Closed shell for a fanless 250 W motor that stands on a coolant pump. It centres the stator round the rotor and sheds about 55 W of loss through its skin.

Datum: tank lid's top face on the shaft axis, z up.

- Below: pump body with a 114 g6 spigot, z 60 to 64; M6 threads at x ±68.
- Stator: 112.09 +0.022/0 mm, z 86 to 131, shrunk in, holding 4 N m. Its winding is 96 mm across and reaches z 155.
- Top bearing: 35 × 11, underside z 174, with a 2 mm spring washer above.
- Terminal box plate: seats at y 65 on four M4 screws, x ±17.5, z 135 and 157, plus an earth screw at x 0, z 135. A 1.5 mm gasket, squeezed to 1.2, seals it. Three leads pass at z 150.

Show the direction of rotation, anticlockwise from above. Coolant splashes it. 10,000 a year.

Aluminium carries the heat out and keeps the top light; A380, die cast, gives shell, ears, cable neck and a raised arrow on the crown in one shot.

The rotor's air gap hangs on three bores: the 114 mm recess, the 112 mm stator seat and the 35 mm bearing pocket. All are cut in one chucking. Each has a lead-in, and the stator stops on a ledge at z 131.

The wall round the stator is 3.6 mm, thinning with the draft to 2.9 mm. At the tightest fit it stretches by 0.147 / 112, which at 71,000 MPa is 93 MPa, safe for this alloy. A boss takes an M4 set screw into the stator's back, in case an overheated shell loosens.

The neck, formed by a slide, ends 1.2 mm below the box plate. A small pad at each screw makes up that height, so the plate lands on metal and the gasket is squeezed by the right amount. The bolt ears are 8 mm thick.

The part in CadQuery (millimetres):

```python
"""Motor housing."""

import cadquery as cq
from math import radians, tan

WALL = 5
BLEND = 3
DRUM_D, SEAM_Z = 122, 60
SPIGOT_D = 114
SPIGOT_H = 4
RECESS_Z = SEAM_Z + SPIGOT_H + 0.5
DECK_Z = 44
LUG_W = 34
LUG_X = 74.5
LUG_SCREW_X = 68
UPPER = (15, 21.4, 35, 11)
UPPER_Z = 174
WAVE_H = 2
POCKET_Z = UPPER_Z + UPPER[3] + WAVE_H
CORE_Z = 86
CORE_L = 45
STATOR_D = 112
SET_SCREW_Z = 124
SET_BOSS_D = 10
SET_BOSS_Y = 62.5
CORE_TOP = CORE_Z + CORE_L
HOUSING_R, HOUSING_WALL, HOUSING_DRAFT, SHOULDER_Z = 60, 4.3, 0.85, 178
CROWN_R, CROWN_Z, RELIEF_D, DIE_STOCK = 22, 192, 27, 0.6
RIM_H, EAR_T, LAND_W, LAND_H = 5, 8, 52, 0.4
NECK_Y, NECK_Z, NECK_W, NECK_L, NECK_SCREWS = 65, 146, 49, 36, (35, 22)
PAD_D = 7
NECK_TAP = 15
EARTH_AT = (0, 11)
LAND_TOP = NECK_Z + NECK_L / 2 + 2
SET_SCREW_AT = (0, NECK_Z - SET_SCREW_Z)
ARROW_R, ARROW_W, ARROW_H = 11, 2.5, 0.6  # the way it turns, cast on the crown
ENTRY_D, POCKET_MOUTH = STATOR_D + 0.6, UPPER_Z - 3.5
STATOR_SEAT = [(SPIGOT_D + 1.2, SEAM_Z), (SPIGOT_D, SEAM_Z + 0.6), (SPIGOT_D, RECESS_Z), (ENTRY_D, RECESS_Z + 2.5),
               (ENTRY_D, CORE_Z - 2), (STATOR_D, CORE_Z - 0.5), (STATOR_D, CORE_TOP)]
POCKET = [(UPPER[2] + 2, POCKET_MOUTH), (UPPER[2], UPPER_Z - 0.5), (UPPER[2], POCKET_Z)]
GASKET_SET = 1.2
GASKET_Y = NECK_Y - GASKET_SET

LUG_HOLES = [(LUG_SCREW_X, 0), (-LUG_SCREW_X, 0)]
NECK_HOLES = [(sx * NECK_SCREWS[0] / 2, sy * NECK_SCREWS[1] / 2) for sx in (-1, 1) for sy in (-1, 1)]
NECK_TAPS = [*NECK_HOLES, EARTH_AT]
CLEAR = {4: 4.5, 5: 5.5, 6: 6.6}


def turned(profile, rounds=()):
    """A solid of revolution about z from (r, z) corners; rounds: (corner's index, radius)."""
    section = cq.Sketch().face(cq.Wire.makePolygon([cq.Vector(r, z, 0) for r, z in profile], close=True))
    for i, r in rounds:
        corner = cq.selectors.NearestToPointSelector((*profile[i], 0))
        section = section.reset().vertices(corner).fillet(r)
    return cq.Workplane("XZ").placeSketch(section.reset()).revolve(360, (0, 0, 0), (0, 1, 0))


def cones(plane, points, base_r, top_r, height):
    """Cones standing on a plane."""
    cone = cq.Solid.makeCone(base_r, top_r, height)
    return cq.Workplane(plane).pushPoints(points).eachpoint(cone, True)


def drafted(sketch, plane, depth, draft):
    """A sketch on a plane, drawn out to a depth and narrowing by the draft."""
    outline = sketch.reset().faces().val().outerWire()
    end = outline.offset2D(-abs(depth) * tan(radians(draft)), "intersection")[0]
    solid = cq.Solid.makeLoft([outline, end.moved(cq.Location(cq.Vector(0, 0, depth)))])
    return cq.Workplane(obj=solid.moved(plane.location))


def housing_radius(z):
    return HOUSING_R - (z - SEAM_Z) * tan(radians(HOUSING_DRAFT))


def neck_plane(y):
    return cq.Plane((0, y, NECK_Z), (1, 0, 0), (0, 1, 0))


def housing_room():
    """What the die's core forms: the inside of the housing and the holes in its ears."""
    mouth, roof, pocket = SEAM_Z - DIE_STOCK, SHOULDER_Z - 4, UPPER[2] / 2 - DIE_STOCK
    room = turned([(0, mouth), (housing_radius(mouth) - HOUSING_WALL, mouth), (housing_radius(roof) - HOUSING_WALL, roof),
                   (CROWN_R, roof + 4), (CROWN_R - 0.6, POCKET_MOUTH), (pocket + 0.4, POCKET_MOUTH), (pocket - 0.3, POCKET_Z - DIE_STOCK),
                   (RELIEF_D / 2, POCKET_Z - DIE_STOCK), (RELIEF_D / 2 - 0.5, CROWN_Z - 3.5), (0, CROWN_Z - 3.5)],
                  [(2, 2), (3, 2), (6, 0.8), (8, 1)])
    return room.union(cones(cq.Plane.XY((0, 0, mouth)), LUG_HOLES, 2.9, 2.4, EAR_T + DIE_STOCK))


def arrow():
    """The arrow's outline: half a turn of slot with a triangle for its head."""
    head = cq.Workplane().polygon(3, 3.2 * ARROW_W).val()
    head = head.rotate(cq.Vector(0, 0, 0), cq.Vector(0, 0, 1), 190).translate(cq.Vector(-ARROW_W / 2, ARROW_R, 0))
    return (
        cq.Sketch()
        .arc((0, 0), ARROW_R + ARROW_W / 2, -90, 180)
        .arc((0, ARROW_R), ARROW_W / 2, 90, 180)
        .arc((0, 0), ARROW_R - ARROW_W / 2, -90, 180)
        .arc((0, -ARROW_R), ARROW_W / 2, 90, 180)
        .assemble()
        .face(head)
        .clean()
    )


def housing_casting():
    """The outside of the housing as cast."""
    mouth, rim = SEAM_Z - DIE_STOCK, SEAM_Z + RIM_H
    # the die's slide leaves a land from the rim to the neck
    land = turned([(0, rim), (housing_radius(rim) + LAND_H, rim), (housing_radius(LAND_TOP) + LAND_H, LAND_TOP), (0, LAND_TOP)])
    land = land.intersect(cq.Workplane().box(LAND_W, DRUM_D, CROWN_Z, centered=(True, False, False)))
    ears = (
        cq.Workplane("XY", origin=(0, 0, mouth))
        .placeSketch(cq.Sketch().rect(2 * LUG_X, LUG_W).vertices().fillet(BLEND).reset())
        .extrude(EAR_T + DIE_STOCK, taper=2)
    )
    body = (
        turned([(0, mouth), (DRUM_D / 2 + 0.2, mouth), (DRUM_D / 2, rim), (housing_radius(rim), rim), (housing_radius(SHOULDER_Z), SHOULDER_Z),
                (CROWN_R, SHOULDER_Z + 4), (CROWN_R - 1, CROWN_Z), (0, CROWN_Z)], [(4, 5), (5, 2), (6, 4)])
        .union(land)
        .union(ears)
    )
    body = body.edges().filter(
        lambda e: e.geomType() == "CIRCLE" and e.radius() > BLEND and abs(e.Center().z - SEAM_Z - EAR_T) < 0.01
    ).fillet(2)
    neck = cq.Sketch().rect(NECK_W + 1, NECK_L + 1).vertices().fillet(6)
    return (
        body.union(drafted(neck, neck_plane(GASKET_Y - 14), 14, 2))
        .union(cones(neck_plane(GASKET_Y), NECK_TAPS, PAD_D / 2, PAD_D / 2 - 0.1, GASKET_SET))
        .union(cones(neck_plane(SET_BOSS_Y - WALL), [SET_SCREW_AT], SET_BOSS_D / 2 + 0.3, SET_BOSS_D / 2, WALL))
        .union(cq.Workplane("XY", origin=(0, 0, CROWN_Z)).placeSketch(arrow()).extrude(ARROW_H, taper=15))
    )


def neck_window():
    """What the die's slide cores: the leads' way out, and a lead for the drill in each screw boss."""
    window = (
        cq.Sketch()
        .rect(NECK_SCREWS[0] - 9, NECK_L - 8)
        .rect(NECK_W - 8, NECK_SCREWS[1] - 9)
        .push([EARTH_AT])
        .rect(8, 8, mode="s")
        .reset()
        .clean()
        .vertices()
        .fillet(2.5)
    )
    return drafted(window, neck_plane(GASKET_Y), -15, 3.2).union(cones(neck_plane(NECK_Y - 8), NECK_TAPS, 1.1, 1.55, 8))


body = (
    housing_casting()
    .cut(housing_room())
    .cut(neck_window())
    .cut(cq.Workplane("XY", origin=(0, 0, DECK_Z)).circle(100).extrude(SEAM_Z - DECK_Z))
)
for bore in (STATOR_SEAT, POCKET):
    body = body.cut(turned([(0, bore[0][1]), *[(d / 2, z) for d, z in bore], (0, bore[-1][1])]))
body = body.cut(cq.Workplane("XY", origin=(0, 0, SEAM_Z)).pushPoints(LUG_HOLES).circle(CLEAR[6] / 2).extrude(EAR_T + 1))

result = body.cut(cq.Workplane(neck_plane(NECK_Y)).pushPoints([*NECK_TAPS, SET_SCREW_AT]).circle(2).extrude(-NECK_TAP))
```
